- Joins two hollow aluminium members at each corner of a cabinet door: four per door, 40,000 a year.
- Datum: the frame's outer corner and back face.
- Inside each member there is a flat slot, from 1.6 to 18.4 mm off the outer edge. It starts 2.2 mm in front of the back face and is 3.72 mm high. It is free for 85 mm from the corner.
- The members' inner walls meet at a sharp corner, 18.4 mm from both outer edges.
- Each member has one countersunk 3.6 mm hole in its back, 10 mm from the outer edge and 22 mm from the corner, for an M3 × 6 screw.
- The screws should also close the mitre.
- The door's weight puts up to 1.7 Nm on a corner, in the plane of the frame.
- Damp air.

Two flat slots at a right angle call for a flat L, blanked from steel strip and zinc plated against the damp. At 3.42 mm thick it slides into the slot with 0.3 mm to spare and gives an M3 screw over 3 mm of thread.

The legs are 16.5 mm wide, again with 0.3 mm of play, and reach 50 mm from the corner. That length keeps the play from becoming much of an angle.

The holes are tapped 21.8 mm from the corner, 0.2 mm nearer than the frame's countersinks, so tightening the screws draws both members in.

All corners are rounded to 2 mm for the blanking tool. On the inside corner such a round would hit the members' sharp walls, so the outline is relieved there by 1.2 mm.

Stress is low: 1,700 Nmm / 143 mm³ = 12 MPa at the relieved inside corner, where the leg is 15.8 mm wide.

CAD program (CadQuery, mm):

```python
"""Corner key. Its origin is the outer corner of the frame in x and y.

z = 0 is the key's front face, 5.62 mm in front of the frame's back face; +z points toward that back face.
"""

import cadquery as cq

PROFILE = 20
WALL = 1.6
KEY_T, KEY_PLAY, KEY_LEG, KEY_R = 3.42, 0.3, 50, 2
KEY_WIDTH = PROFILE - 2 * WALL - KEY_PLAY
RELIEF, RELIEF_LENGTH = 1.2, 5  # the key's inside corner clears the mitre
KEY_SCREW = 22  # from the corner
DRAW = 0.2  # the key is tapped so much nearer the corner, and the screws' cones draw the mitre shut
KEY_HOLES = ((PROFILE / 2, KEY_SCREW - DRAW), (KEY_SCREW - DRAW, PROFILE / 2))
M3 = 3
KEY_OUT, KEY_IN = (PROFILE - KEY_WIDTH) / 2, (PROFILE + KEY_WIDTH) / 2
KEY_FLANK = [(KEY_LEG, KEY_OUT), (KEY_LEG, KEY_IN), (KEY_IN + RELIEF_LENGTH, KEY_IN)]
KEY_OUTLINE = [(KEY_OUT, KEY_OUT), *KEY_FLANK, (KEY_IN - RELIEF, KEY_IN - RELIEF), *[(y, x) for x, y in reversed(KEY_FLANK)]]

key = (
    cq.Workplane("XY")
    .polyline(KEY_OUTLINE)
    .close()
    .extrude(KEY_T)
    .edges("|Z")
    .fillet(KEY_R)
    .faces(">Z")
    .workplane(origin=(0, 0, 0))
    .pushPoints(KEY_HOLES)
    .hole(M3)
)

result = key
```
